The boom's pivot pin runs on as a stub on the machine's right flank. People will knock against it and hang straps on it. The pin is a costly piece and hard to get out, so give the stub's end a cover that can be changed in a minute.

From the stub's shoulder outward, the seat is 25 mm in diameter and 55.5 mm long. The shoulder itself is 30 mm. The end has an M10 thread, and the screw and washer are already chosen: the washer is 30 mm across. The cover mustn't rattle or turn loose. It sees only hand loads and knocks, outdoors, and there are 150 a year.

A plain turned sleeve is enough. It is S355, 38.1 mm outside and 25.4 mm inside, which leaves a wall of 6.35 mm to take knocks. The bore slides over the 25 mm seat with 0.4 mm of play, so it comes off by hand even with some dirt on the stub.

Its length is 56 mm, half a millimetre more than the seat. The washer therefore bears on the sleeve before it meets the stub, and the M10 screw clamps the sleeve against the shoulder. It can't rattle or turn.

Shoulder and washer are both 30 mm, so each overlaps the sleeve's end by 2.3 mm all round. The bore's edges are left square to keep that overlap; the outer edges get a 1 mm chamfer, where hands and straps touch. It is painted like the frame.

CAD program (CadQuery, mm):

```python
"""Pivot sleeve."""

import cadquery as cq

PIVOT_SLEEVE = (38.1, 56)

d, length = PIVOT_SLEEVE

result = (
    cq.Workplane("XY")
    .circle(d / 2)
    .extrude(length)
    .edges("%CIRCLE")
    .chamfer(1)
    .faces(">Z")
    .workplane()
    .hole(2 * 12.7)
)
```
